In a robot's wrist, a small roller keeps a toothed belt tight. The belt runs well above the casting that has to carry the roller, so something must bridge the distance.

- The casting is aluminium, with a spot face 24 mm across and an M6 thread, 14 mm deep, in its middle.
- The roller's hub must sit 38 mm above this face. The hub is 20 mm across, set 3 mm off the screw's axis.
- An M6 screw clamps the hub; its head bears 15 mm above the hub's lower face.
- When the screw is loose, a fitter turns the hub to set the belt.
- The belt pushes sideways with up to 300 N, 12 mm above the hub's lower face.
- The space is dry and covered. Plan for 600 a year.

A plain sleeve under the hub does the job, and one long screw clamps everything. A post screwed in by its own thread could work loose each time the hub is turned.

The side load acts 50 mm above the casting: 300 N × 50 mm = 15 N m. The sleeve must not tip open under that. With 20 mm outside and 8 mm bore, a screw preload of 9 kN keeps the joint closed up to 9,000 N × (20² + 8²)/(8 × 20) mm = 26 N m. The outside also matches the hub and fits the 24 mm spot face.

The length of 38 mm sets the belt's plane, so both ends are faced square when the sleeve is turned. An M6 × 65 screw then has 12 mm of thread in the aluminium. Free-cutting steel is strong enough for this compression and turns quickly; blackening suits the dry space.

CAD program (FreeCAD, mm):

```python
"""Roller post."""

import FreeCAD as App
import Part
from FreeCAD import Vector

LEAD_IN = 0.5

outside, inside, length = 20, 8, 38

# the (r, z) corners, with a lead-in at every edge
corners = [
    (outside / 2 - LEAD_IN, 0),
    (outside / 2, LEAD_IN),
    (outside / 2, length - LEAD_IN),
    (outside / 2 - LEAD_IN, length),
    (inside / 2 + LEAD_IN, length),
    (inside / 2, length - LEAD_IN),
    (inside / 2, LEAD_IN),
    (inside / 2 + LEAD_IN, 0),
]
half = Part.Face(Part.makePolygon([Vector(r, 0, z) for r, z in corners + corners[:1]]))

result = half.revolve(Vector(0, 0, 0), Vector(0, 0, 1), 360)
Part.show(result)
```
